- Job: end stop of a robot's base axis, which turns 185° each way. The part lies loose on the base. A dog on the turning column pushes it round until it meets one of two buffers.
- Datum: the base axis, with height 0 on the flat ledge where the part lies. A spigot 354 mm across and 8 mm high centres it.
- Dog: radii 216 to 258 mm, from 4 mm up. Its flanks are made for flat faces 30 mm either side of the part's centre line.
- Buffers: 63 mm across, centred at radius 300 mm and height 12.5 mm, square to the same faces. Each pushes back with 70 kN.
- Room: 35 mm high. Past the dog, nothing may reach beyond radius 342 mm.
- Rarely struck, but it must survive. 400 a year.

The buffer's 70 kN at 300 mm is balanced by the dog at about 237 mm, so the dog pushes with 89 kN and the spigot takes the remaining 19 kN.

The shape is a flat ring with one tab, laser-cut from 25 mm plate. That thickness centres it on the buffers. The bore is 355 mm, which leaves 0.5 mm a side to turn freely. The outside is 416 mm, clear of the dog. The tab is 60 mm wide to suit both contacts, and ends at radius 336 mm, just past the buffer's edge at 331.5.

At the dog the tab bends with 70 kN × 63 mm, or 294 MPa. The ring is weaker, at 30.5 × 25 mm. If one side carried the spigot's force alone, 18.6 kN × 193 mm / 3,876 mm³ gives 925 MPa. Mild steel would yield, while 450 HB wear plate stands roughly 1,200. Bevels of 8 mm ease the tab's root.

CAD program (build123d, mm):

```python
"""Stop ring."""

import math
from build123d import *

STOP_SHEET = 25
STOP_SPIGOT = 354
STOP_RING_R = 208
STOP_TAB = (336, 60)


def rounded(corners, radius=0):
    """A closed outline through (u, v) or (u, v, radius), with its corners rounded."""
    spots, ends = [Vector(*c[:2]) for c in corners], []
    for k, c in enumerate(corners):
        here, r = spots[k], c[2] if len(c) > 2 else radius
        a, b = spots[k - 1] - here, spots[(k + 1) % len(spots)] - here
        half = math.radians(a.get_angle(b)) / 2
        reach = min(r / math.tan(half), 0.48 * a.length, 0.48 * b.length)
        crown = here + (a.normalized() + b.normalized()).normalized() * reach * (1 - math.sin(half)) / math.cos(half) if reach > 0.01 else None
        ends.append((here + a.normalized() * reach, crown, here + b.normalized() * reach) if crown is not None else (here, None, here))
    edges = []
    for k, (first, crown, last) in enumerate(ends):
        edges += [Edge.make_three_point_arc(first, crown, last)] if crown is not None else []
        edges.append(Edge.make_line(last, ends[(k + 1) % len(ends)][0]))
    return Wire(edges)


def turned(profile, on=Plane.XY, radius=0):
    """A solid of revolution about the plane's normal, from corners (radius, height)."""
    outline = rounded([(*c[:2], 0) if c[0] == 0 else c for c in profile], radius)
    return Solid.revolve(Face(Plane(on.origin, on.x_dir, -on.y_dir) * outline), 360, Axis(on.origin, on.z_dir))


def stud(on, d, height, draft=0, edge=0):
    """A round boss from the plane outward, d across at its top."""
    return turned([(0, 0), (d / 2 + height * math.tan(math.radians(draft)), 0), (d / 2, height, edge), (0, height)], on)


def slab(on, corners, height, radius=0):
    return Solid.extrude(Face(on * rounded(corners, radius)), on.z_dir * height)


def oblong(width, height, u=0, v=0):
    return [(u + a * width / 2, v + b * height / 2) for a, b in ((-1, -1), (1, -1), (1, 1), (-1, 1))]


def pierced(on, cutouts, thickness):
    """Holes (u, v, d) and windows (u, v, width, height) through a sheet."""
    for u, v, *size in cutouts:
        under = on.shift_origin(on.from_local_coords((u, v))).offset(-1)
        add(stud(under, size[0], thickness + 2) if len(size) == 1 else slab(under, oblong(*size), thickness + 2, 2), mode=Mode.SUBTRACT)


def stop_ring_outline():
    """The tab points along +X."""
    r, (end, width), bevel = STOP_RING_R, STOP_TAB, 8
    root = math.sqrt(r * r - (width / 2 + bevel) ** 2)
    tab = [(root, -width / 2 - bevel), (root + bevel, -width / 2), (end, -width / 2), (end, width / 2), (root + bevel, width / 2), (root, width / 2 + bevel)]
    return Wire([*Wire.make_polygon(tab, close=False).edges(), Edge.make_three_point_arc(tab[-1], (0, r), (-r, 0)), Edge.make_three_point_arc((-r, 0), (0, -r), tab[0])])


STOP_RING_BORE = STOP_SPIGOT + 1

with BuildPart() as stop:
    add(Solid.extrude(Face(stop_ring_outline()), (0, 0, STOP_SHEET)))
    pierced(Plane.XY, [(0, 0, STOP_RING_BORE)], STOP_SHEET)

result = stop.part
```
